Behind a slot in the front skirt of an indoor robot, this lens spreads the light of a cyan LED module, 36 x 11 x 4 mm, that is bonded to its back. Seen from the front, the slot is 68 x 14 mm with round ends, level, and centred 137 mm from the robot's middle. The skirt is 3 mm thick and upright there, and its outside follows |x/225|^5 + |y/256|^5 = 1 in plan, in mm from the robot's centre. Behind it 20 mm are free. The other side has a mirrored slot, and one part should serve both; 200 are needed a year. The skirt is wiped with disinfectant.

The wall curves back by more than 13 mm along the slot, so a flat lens would stand out at one end. The front therefore follows the skirt's own surface and lies flush with it, with 0.3 mm of play round the edge. Behind the wall a flange reaches 4 mm past the slot all round, as a bonding face that also covers the gap.

The LED module needs a flat seat, so the back is a plane, parallel to the wall at the slot's centre and 8 mm behind its inside. Because of the curve, only about 2 mm of flange is left at the outer end; a back 2 mm further forward would cut it away.

At 200 a year a curved part like this is printed in tinted resin without a mould. It is the same above and below its middle, so turned over it fits the mirrored slot.

CAD program (FreeCAD, mm):

```python
"""Corner lens."""

import math
import FreeCAD as App
import Part
from FreeCAD import Vector

WALL = 3
RING_POINTS = 72
SKIRT_Z = 40
BASE_WALL = (SKIRT_Z, 225, -256, 256, 5)
SKIRT_H = 120
LIGHT_H, CORNER_LIGHT_L, CORNER_LIGHT_X, CORNER_LIGHT_Z = 14, 68, 137, 78

UP = Vector(0, 0, 1)
STEP = 360 / RING_POINTS
ANGLES = [-90 + STEP * k for k in range(RING_POINTS // 2 + 1)]  # from the front, left flank to right flank


def on_section(section, angle):
    z, half, front, rear, n = section
    s, c = math.sin(math.radians(angle)), math.cos(math.radians(angle))
    r = (abs(s) ** n + abs(c) ** n) ** (-1 / n)
    return Vector(half * r * s, (front + rear) / 2 - (rear - front) / 2 * r * c, z)


def wall_edge(depth):
    """The front half of the skirt's outline, depth further in."""
    points = []
    for a in ANGLES:
        along = on_section(BASE_WALL, a + STEP) - on_section(BASE_WALL, a - STEP)
        inward = UP.cross(along).normalize()
        points.append(on_section(BASE_WALL, a) + inward * depth)
    curve = Part.BSplineCurve()
    curve.interpolate(Points=points, Parameters=[k / (len(points) - 1) for k in range(len(points))])
    return curve.toShape()


def base_room(depth):
    """The front half of the room within the skirt."""
    edge = wall_edge(depth)
    start = edge.valueAt(edge.FirstParameter)
    end = edge.valueAt(edge.LastParameter)
    outline = Part.Wire([edge, Part.makeLine(end, start)])
    return Part.Face(outline).extrude(Vector(0, 0, SKIRT_H))


def on_skin(depth, x, z):
    """Where a ray to the front leaves a room: the point and the outward normal."""
    edge = wall_edge(depth)
    ray = Part.makeLine(Vector(x, 0, SKIRT_Z), Vector(x, -300, SKIRT_Z))
    point = edge.distToShape(ray)[1][0][0]
    normal = edge.tangentAt(edge.Curve.parameter(point)).cross(UP).normalize()
    return Vector(point.x, point.y, z), normal


def lens_back(x, z):
    """The flat back of a lens in the front skirt; its z axis points into the robot."""
    point, normal = on_skin(WALL, x, z)
    return App.Placement(point - normal * 8, App.Rotation(UP, normal * -1))


def slot(x, z, length, height):
    """A slot through the front skirt, seen from the front."""
    y, r, c = -200, height / 2, (length - height) / 2
    a, b = Vector(x - c, y, z - r), Vector(x + c, y, z - r)
    d, e = Vector(x + c, y, z + r), Vector(x - c, y, z + r)
    outline = Part.Wire([
        Part.LineSegment(a, b).toShape(),
        Part.Arc(b, Vector(x + c + r, y, z), d).toShape(),
        Part.LineSegment(d, e).toShape(),
        Part.Arc(e, Vector(x - c - r, y, z), a).toShape(),
    ])
    return Part.Face(outline).extrude(Vector(0, -100, 0))


def skirt_lens(x, z, length):
    body, flange = [
        slot(x, z, length + grow, LIGHT_H + grow).common(base_room(depth))
        for grow, depth in ((-0.6, 0), (8, WALL + 0.1))
    ]
    behind = Part.makeBox(200, 200, 200, Vector(-100, -100, 0))
    behind.Placement = lens_back(x, z).multiply(behind.Placement)
    return body.fuse(flange).cut(behind).removeSplitter()


result = skirt_lens(CORNER_LIGHT_X, CORNER_LIGHT_Z, CORNER_LIGHT_L)
Part.show(result)
```
